- The rim of the free-running wheel at the front of a rubber track. It carries the track by its steel links.
- Links: 24 mm round bars at 80 mm pitch, which must pass round the wheel with their centres at 127.3 mm radius.
- Between the track's guide horns, 23 mm is free for the wheel.
- Hub: a 70.1 mm seat that ends at an 80 mm shoulder.
- Both strands of the track can pull with 7.9 kN, together 15.7 kN.
- Runs in mud, grit and stones, without lubrication; 120 a year.

Steel links rolling on a gritty rim call for hardness first, so the disc is cut from 450 HB wear plate and needs no heat treatment. Its outside radius is the links' 127.3 mm less half their diameter: 115.3 mm. At 20 mm thick it uses most of the 23 mm between the horns and keeps 1.5 mm on each side.

Six 46 mm windows on a 75 mm radius let mud through and save 1.6 kg. They leave 17 mm of metal towards both rim and bore, and 29 mm between neighbours.

The laser cuts outline and windows, with the bore left undersize. The lathe then bores it to 70 mm, for a 0.1 mm press fit on the hub, and 1 mm chamfers lead the hub in.

CAD program (FreeCAD, mm):

```python
"""Idler disc."""

import math
import FreeCAD as App
import Part
from FreeCAD import Vector

PITCH = 80
TEETH = 10
PITCH_R = PITCH * TEETH / (2 * math.pi)
LINK_D = 24
ROOT_R = PITCH_R - LINK_D / 2
DISC_T = 20
IDLER_HUB_D = 70
IDLER_WINDOWS = (6, 46, 75)  # count, diameter, radius


def rims(part, *places):
    """The circular edges about z at each (diameter, z)."""
    circles = [e for e in part.Edges if isinstance(e.Curve, Part.Circle)]
    return [e for e in circles for d, z in places if abs(2 * e.Curve.Radius - d) < 0.005 and (e.Curve.Center - Vector(0, 0, z)).Length < 0.005]


count, d, radius = IDLER_WINDOWS
disc = Part.makeCylinder(ROOT_R, DISC_T)
disc = disc.cut(Part.makeCylinder(IDLER_HUB_D / 2, DISC_T))
disc = disc.makeChamfer(1, rims(disc, (IDLER_HUB_D, 0), (IDLER_HUB_D, DISC_T)))
for i in range(count):
    a = 2 * math.pi * i / count
    center = Vector(radius * math.cos(a), radius * math.sin(a), 0)
    disc = disc.cut(Part.makeCylinder(d / 2, DISC_T, center))

result = disc
Part.show(result)
```
